Three hinges carry an oven door of about 67 kg, and this is the half that stays on the cabinet; 450 a year. Its datum is the pin's axis, at the hinge's mid-height. The pin is 8 mm thick and 75 long, with a knurl from 21.5 to 35.5 above the middle that must grip in this half. The door's knuckle, with its bush flanges, is 40 high and 16 in diameter, and turns between this half's bearings. The cabinet's side is a flat face 8 mm from the axis, with M6 countersunk screws 34 from the axis at height 0 and 48 from it at ±24. The door must swing past 180°, when its own leaf folds over this one. The top and bottom hinges each see about 370 N sideways; any one may carry the whole 660 N.

Barrel and leaf in one piece would waste much bar, so I cast it in 304 by the lost-wax process, then drill and ream it. Stainless needs no paint, which would wear off at the pin.

The barrel is 16 in diameter, so 4 mm of wall surrounds the pin. It is left out from −20 to 21. That is 41 mm for a knuckle of 40, so the door turns with 1 mm of end play. The upper bearing, from 21 to 38, takes in the whole knurl.

The leaf is 76 high, reaches 58 from the axis and is 5 thick. Its open face therefore lies 3 mm from the axis. The door's like leaf can fold over until the tips meet at 180 + 2 × atan(3/58) = 186°.

For this the screw heads must be flush. The countersinks are 3.4 deep and leave 1.6 mm of metal below.

The part in FreeCAD (millimetres):

```python
"""Hinge frame leaf."""

import math

import FreeCAD as App
import Part
from FreeCAD import Vector

RIGHT, UP = Vector(1, 0, 0), Vector(0, 0, 1)
CLEAR = {4: 4.5, 4.2: 5, 5: 5.5, 6: 6.6, 8: 9}
SINK = {5: 11.2, 6: 13.44}  # ISO 10642 heads
HINGE_R, HINGE_H, KNUCKLE_H, LEAF_L, LEAF_T = 8, 76, 37, 58, 5
LEAF_FACE = HINGE_R - LEAF_T
LEAF_HOLES = [(48, -24), (34, 0), (48, 24)]  # from the pin, up
HINGE_PIN = 8
BUSH_FLANGE = 1.5


def block(x, y, z):
    """A box; each size is a pair of ends, or a width about zero."""
    ends = [sorted(s) if isinstance(s, tuple) else (-s / 2, s / 2) for s in (x, y, z)]
    return Part.makeBox(*(b - a for a, b in ends), Vector(*(a for a, b in ends)))


def rods(d, starts, way, length):
    return [Part.makeCylinder(d / 2, length, Vector(*p), way) for p in starts]


def countersunk(m, starts, way, depth):
    sink_depth = (SINK[m] - CLEAR[m]) / 2
    sinks = [Part.makeCone(SINK[m] / 2, CLEAR[m] / 2, sink_depth, Vector(*p), way) for p in starts]
    return rods(CLEAR[m], starts, way, depth) + sinks


def leaf_casting(way, *gaps):
    """Barrel and leaf; the leaf runs along y (way 1) or against it, and the barrel is left out between the pairs of heights."""
    def point(x, y):
        return Vector(x, way * y, -HINGE_H / 2)

    radius = 1.5
    diagonal = math.sqrt(0.5)
    leaf_start = point(LEAF_FACE, HINGE_R + radius)
    barrel_top = point(LEAF_FACE - radius, HINGE_R)
    root_middle = point(LEAF_FACE - radius + radius * diagonal, HINGE_R + radius - radius * diagonal)
    barrel_middle = point(-HINGE_R * diagonal, -HINGE_R * diagonal)
    outline = Part.makePolygon([point(HINGE_R, 0), point(HINGE_R, LEAF_L), point(LEAF_FACE, LEAF_L), leaf_start])
    section = Part.Wire(outline.Edges + [
        Part.Arc(leaf_start, root_middle, barrel_top).toShape(),
        Part.makeLine(barrel_top, point(0, HINGE_R)),
        Part.Arc(point(0, HINGE_R), barrel_middle, point(HINGE_R, 0)).toShape(),
    ])
    casting = Part.Face(section).extrude(UP * HINGE_H)
    corners = [
        e for e in casting.Edges
        if abs(e.CenterOfMass.y - way * LEAF_L) < 1e-5 and abs(e.Length - LEAF_T) < 1e-5
    ]
    casting = casting.makeFillet(4, corners)
    for gap in gaps:
        casting = casting.cut(block(3 * HINGE_R, 2 * HINGE_R + 3, gap))
    return casting


def frame_leaf_casting():
    gap = KNUCKLE_H / 2 + BUSH_FLANGE
    return leaf_casting(1, (-gap, gap + 1))


def leaf_screws(way):
    return [(LEAF_FACE, way * a, b) for a, b in LEAF_HOLES]


leaf = frame_leaf_casting()
leaf = leaf.cut(countersunk(6, leaf_screws(1), RIGHT, LEAF_T))
leaf = leaf.cut(rods(HINGE_PIN, [(0, 0, -HINGE_H / 2)], UP, HINGE_H))

result = leaf.removeSplitter()
Part.show(result)
```
